A cam indexer's cycle switch tells the line that the dial is at rest. Please design the enclosure in which the switch's three leads meet the wires of the outgoing socket (24 V, 0.1 A), sealed against oil and dust.

It stands on the upright face of a flat steel plate. Measure from the middle of the plate's four M4 threads, which lie at ±33.5 mm across and ±13.5 mm up. The plate reaches 44 mm left, 38 mm right and 18 mm up and down. The machine base is 20 mm below, a sheet guard 20.5 mm above. A 1 mm nitrile gasket goes between.

- Left: cable gland, M16 x 1.5, thread 6 mm long, 18 mm hexagon.
- Right: socket, M16 x 1.5, thread 12 mm long.
- Inside: terminal strip, 23 mm long, 16.5 mm wide, 13 mm high, wired from both long sides; two M2.5 screws, 8 mm apart, reach 5.6 mm past its foot.

Indoor hall, 300 a year.

The switch plate is flat and covers the whole box, so it can be the lid. That leaves one block, 76 x 36 x 29 mm, hollowed from its open side. At 300 a year I mill it from 6061-T6 bar and need no mould; it is tumbled and painted.

The hollow is 64 x 28 x 19.5 mm. The strip stands across it, with almost 24 mm for wires toward the gland and 18 mm toward the socket. The end walls are 6 mm thick, four turns of M16 x 1.5, which uses the gland's whole thread. Both ports sit 11 mm from the open face, because the gland's hexagon reaches 10.4 mm from its axis and must clear the plate.

The four screw holes run outside the hollow, so they need no seals. The hollow's 10.5 mm corner radii leave 2.9 mm of wall beside them; 3 mm radii would break through. The back is 9.5 mm thick, so the strip's M2.5 threads stay blind.

The part in build123d (millimetres):

```python
"""Signal box. Shuts in the terminal strip and the socket's back; the switch plate is its lid."""

from build123d import *

PITCH = {2.5: 0.45, 4: 0.7, 5: 0.8, 6: 1, 8: 1.25, 10: 1.5, 12: 1.75}
CLEAR = {4: 4.5, 6: 6.6, 8: 9, 12: 13.5}
PORT_THREAD_L = 14
M16 = (16, 1.5)
STRIP = dict(poles=3, pitch=8, width=16.5, body=6.4, height=13, wire_z=3.4, entry=4.4, entry_l=2, hole=2.7, screw_at=4.2)
SIGNAL_BOX = (76, 36, 29)
SIGNAL_BOX_CORNER = 3
SIGNAL_ROOM, SIGNAL_ROOM_L, SIGNAL_PORT_Z = (64, 28, 10.5), 19.5, 11  # its hollow and the corners of that, and the height of gland and socket
SIGNAL_BOX_SCREWS = [(sx * 33.5, sy * 13.5) for sx in (-1, 1) for sy in (-1, 1)]
STRIP_SCREWS, STRIP_THREAD_L = [(0, side * STRIP["pitch"] / 2) for side in (-1, 1)], 6.4
DOWN = (Align.CENTER, Align.CENTER, Align.MAX)


def drill(places, d, depth):
    """Holes that go down each place's z."""
    with Locations(*places):
        Cylinder(d / 2, depth, align=DOWN, mode=Mode.SUBTRACT)


def tap(places, d, depth):
    """Blind metric threads, drilled three pitches deeper."""
    drill(places, d, depth)
    drill(places, round(d - PITCH[d], 1), depth + 3 * PITCH[d])


def to_right(x, y, z):
    return Pos(x, y, z) * Rot(0, 90, 0)


def to_left(x, y, z):
    return Pos(x, y, z) * Rot(0, -90, 0)


def to_floor(x, y, z):
    return Pos(x, y, z) * Rot(180, 0, 0)


GLAND_PORT, SOCKET_PORT = to_left(-SIGNAL_BOX[0] / 2, 0, SIGNAL_PORT_Z), to_right(SIGNAL_BOX[0] / 2, 0, SIGNAL_PORT_Z)


def signal_box_block(height):
    """It stands on z = 0, and is hollow from there."""
    with BuildPart() as block:
        with BuildSketch():
            RectangleRounded(*SIGNAL_BOX[:2], SIGNAL_BOX_CORNER)
            with Locations(*SIGNAL_BOX_SCREWS):
                Circle(CLEAR[4] / 2, mode=Mode.SUBTRACT)
        extrude(amount=height)
        with BuildSketch():
            RectangleRounded(*SIGNAL_ROOM)
        extrude(amount=SIGNAL_ROOM_L, mode=Mode.SUBTRACT)
    return block.part


with BuildPart() as box:
    add(signal_box_block(SIGNAL_BOX[2]))
    drill([GLAND_PORT, SOCKET_PORT], M16[0], PORT_THREAD_L)
    tap([to_floor(x, y, SIGNAL_ROOM_L) for x, y in STRIP_SCREWS], 2.5, STRIP_THREAD_L)

result = box.part
```
